At each end of a rover's hanging frame one piece joins axle, bows and stays. Twenty a year; one design for both ends. Datum: axle centre at the inner face; z outboard.

- Axle: 16 mm, head against the inner face, M4 × 35 bolt across at z 7.
- Turning hub: 38 mm nose to z 15, back at z 28; felt ring 28 × 3, squeezed to 2.5 against a face at z 16.5.
- Upper bow, 5 mm: vertical at z 5.5, ending 10 above centre; 2.7 N m in wind.
- Lower bow, 5 mm: ends at z 10, 13 below centre; runs inboard, 50° below level.
- Stays, 3 mm: end at radius 24, under the axle, at z 14 (planes ±14.3° from vertical) and z 21 (±11.7°); run down, 15° inboard.
- Sensor, 6.5 mm: radius 35, 145° from top.
- Knotted 2 mm cord, 85 N: 14 above centre, 10 to one side.

Sand, 50 °C.

Six bonded sockets round one bore each point in a direction of their own. Printed PA12 makes them without setups; only the axle's bore is reamed.

The body is a drum 90 mm across and 25 long. Its 14 mm web holds axle and cross bolt. A 40 mm recess surrounds the hub's nose with 1 mm of play all round, a labyrinth against sand, and the felt sits on its floor.

The upper bow's socket is 35 mm deep. Its 2.7 N m presses on the bore with about 6 × 2,700 / (5 × 35²) = 2.6 MPa, little for nylon. The lower bow's socket is as deep and runs out through an 11 mm boss. The stays get 22 mm.

Elsewhere pockets leave 1.6 mm walls, with ribs beside the upper bow and the cross bolt. Cord holes on both sides let the same piece serve left and right. Each has a pocket for the knot, and a 1 mm skin at the inner face shuts it: an open spare, 2.4 mm wide, would let sand in behind the labyrinth to the felt. Before the axle goes in, drill through only the hole on the cord's side of the rover, 2.4 mm, from its pocket.

CAD program (FreeCAD, mm):

```python
"""Yoke. The drum that joins shaft, bows and stays; its recess is the labyrinth round the hub's nose.

The origin is the axle's centre at the inner face, z runs outboard and x points up. The lower bow's and the stays' places are first
given in the rover's coordinates (x along the axle from mid-rover, z up), and "own" turns them into the yoke's.
The pod is the instrument box between the two yokes, where the stays' other ends are held."""

import math
import FreeCAD as App
import Part
from FreeCAD import Vector

YOKE_X, YOKE_D, YOKE_L = 576, 90, 25
HUB_WALL = 1.6
YOKE_WEB = 14
NOSE_D = 38
LABYRINTH = 1
SHAFT_D = 16
CROSS_Z = 7
CROSS_SEAT = 14
MAGNET_CIRCLE = 70
PROBE_D = 6.5
PROBE_ANGLE = 145
CORD_D, CORD_AT, KNOT_D, KNOT_Z = 2, (14, 10), 5, 6
CORD_SKIN = 1  # shuts both cord holes at the inner face against sand; only the one in use is drilled through
BOW_D, BOW_BORE, BOW_SOCKET, BOW_INSET = 5, 5.3, 35, 5.5
FOOT_INSET = 10
FOOT_Z = -13
FOOT_SLOPE = 130
STAY_BORE = 3.3
STAY_Y, STAY_POD_SLOPE, STAY_YOKE_SLOPE, STAY_SOCKET, STAY_ROOT_R = 60, 8, 75, 22, 24
UPPER_STAY, LOWER_STAY = (236, 14), (290, 21)  # drop under the axis at the pod, place along the yoke
POD_L = 410
CLEAR = {2.2: 2.4, 2.5: 2.7, 3: 3.4, 4: 4.5, 8: 8.4}
X, Y, Z = Vector(1, 0, 0), Vector(0, 1, 0), Vector(0, 0, 1)


def station(x, z, slope):
    return App.Placement(Vector(x, 0, z), App.Rotation(Y, slope))


FOOT = station(YOKE_X + FOOT_INSET, FOOT_Z, FOOT_SLOPE)


def stay_ends(drop, inset):
    """A stay lies in a plane through the axis: its place at the pod's end wall and at the bottom of the yoke's socket."""
    return station(POD_L / 2, -math.hypot(drop, STAY_Y), -STAY_POD_SLOPE), station(YOKE_X + inset, -STAY_ROOT_R, -STAY_YOKE_SLOPE)


def stay_planes(drop):
    """Rear and front."""
    return [App.Placement(Vector(), App.Rotation(X, way * math.degrees(math.atan2(STAY_Y, drop)))) for way in (1, -1)]


def placed(shape, place):
    return shape.transformed(place.toMatrix())


def pos(x, y, z):
    return App.Placement(Vector(x, y, z), App.Rotation())


def polygon(points):
    return Part.Face(Part.makePolygon(points + points[:1]))


ALONG = App.Placement(Vector(), App.Rotation(Y, 90))  # turns z onto x
END = App.Placement(Vector(YOKE_X, 0, 0), App.Rotation(Vector(1, 0, 1), 180))
PROBE = App.Placement(Vector(), App.Rotation(Z, PROBE_ANGLE)) * pos(MAGNET_CIRCLE / 2, 0, 0)

rim, recess = YOKE_D / 2, NOSE_D / 2 + LABYRINTH
own = END.inverse()

profile = [(SHAFT_D / 2 + 0.6, 0), (rim - 1.5, 0), (rim, 1.5), (rim, YOKE_L - 1), (rim - 1, YOKE_L), (recess + 0.5, YOKE_L), (recess, YOKE_L - 0.5),
           (recess, YOKE_WEB), (SHAFT_D / 2, YOKE_WEB), (SHAFT_D / 2, 0.6)]
yoke = polygon([Vector(x, 0, z) for x, z in profile]).revolve(Vector(), Z, 360)

# pockets beside the lower sockets and the probe
base = Vector(0, 0, HUB_WALL)
pockets = Part.makeCylinder(rim - HUB_WALL, YOKE_L, base)
pockets = pockets.cut(Part.makeCylinder(recess + HUB_WALL, YOKE_L, base))
pockets = pockets.cut(polygon([Vector(0, 0, HUB_WALL), Vector(-rim, 19, HUB_WALL), Vector(-rim, -19, HUB_WALL)]).extrude(Vector(0, 0, YOKE_L)))
probe_wall = Part.makeBox(YOKE_D / 3, PROBE_D + 5, YOKE_L, Vector(-YOKE_D / 6, -(PROBE_D + 5) / 2, HUB_WALL))
pockets = pockets.cut(placed(probe_wall, PROBE))
yoke = yoke.cut(pockets)

# ribs for the upper bow and the cross bolt
rib_h = YOKE_WEB - 1
ribs = Part.makeBox(YOKE_D, 11, rib_h, Vector(-rim, -11 / 2, 1)).fuse(Part.makeBox(12, YOKE_D, rib_h, Vector(-6, -rim, 1)))
ribs = ribs.common(Part.makeCylinder(rim - HUB_WALL / 2, rib_h, Vector(0, 0, 1)))
ribs = ribs.cut(Part.makeCylinder(recess, rib_h, Vector(0, 0, 1)))
yoke = yoke.fuse(ribs).removeSplitter()

foot = Part.makeCylinder(BOW_D / 2 + 3, BOW_SOCKET - 10)
yoke = yoke.fuse(placed(foot, own * FOOT * pos(10, 0, 0) * ALONG)).removeSplitter()

# bow sockets, countersunk at 60 degrees
bore, mouth = BOW_BORE / 2, BOW_BORE / 2 + 0.5
sink = (mouth - bore) / math.tan(math.radians(60 / 2))
socket = polygon([Vector(0, 0, -BOW_SOCKET), Vector(bore, 0, -BOW_SOCKET), Vector(bore, 0, -sink),
                  Vector(mouth, 0, 0), Vector(mouth, 0, 5), Vector(0, 0, 5)]).revolve(Vector(), Z, 360)
for place in (own * FOOT * pos(BOW_SOCKET, 0, 0) * ALONG, pos(rim, 0, BOW_INSET) * ALONG):
    yoke = yoke.cut(placed(socket, place))

for stay in (UPPER_STAY, LOWER_STAY):
    for plane in stay_planes(stay[0]):
        place = own * plane * stay_ends(*stay)[1] * ALONG
        hole = Part.makeCylinder(STAY_BORE / 2, STAY_SOCKET + 3, Vector(0, 0, -STAY_SOCKET - 3))
        cone = Part.makeCone(STAY_BORE / 2 + 1.2, STAY_BORE / 2, 4, Vector(0, 0, 2 - STAY_SOCKET - 4))
        yoke = yoke.cut(placed(hole, place)).cut(placed(cone, place))

# cross bolt: head, shank and nut
yoke = yoke.cut(Part.makeCylinder(4, rim, Vector(0, -CROSS_SEAT, CROSS_Z), -Y))
yoke = yoke.cut(Part.makeCylinder(CLEAR[4] / 2, 2 * CROSS_SEAT, Vector(0, -CROSS_SEAT, CROSS_Z), Y))
nut_r = 7.4 / 2 / math.cos(math.radians(30))
nut = polygon([Vector(nut_r * math.cos(math.radians(60 * i)), CROSS_SEAT, CROSS_Z + nut_r * math.sin(math.radians(60 * i))) for i in range(6)])
yoke = yoke.cut(nut.extrude(Vector(0, rim, 0)))

yoke = yoke.cut(placed(Part.makeCylinder(PROBE_D / 2 + 0.15, YOKE_L), PROBE))

for way in (-1, 1):
    x, y = CORD_AT[0], way * CORD_AT[1]
    yoke = yoke.cut(Part.makeCylinder(KNOT_D / 2 + 0.2, YOKE_WEB, Vector(x, y, KNOT_Z)))
    yoke = yoke.cut(Part.makeCylinder(CORD_D / 2 + 0.2, KNOT_Z - CORD_SKIN, Vector(x, y, CORD_SKIN)))

result = yoke.removeSplitter()
Part.show(result)
```
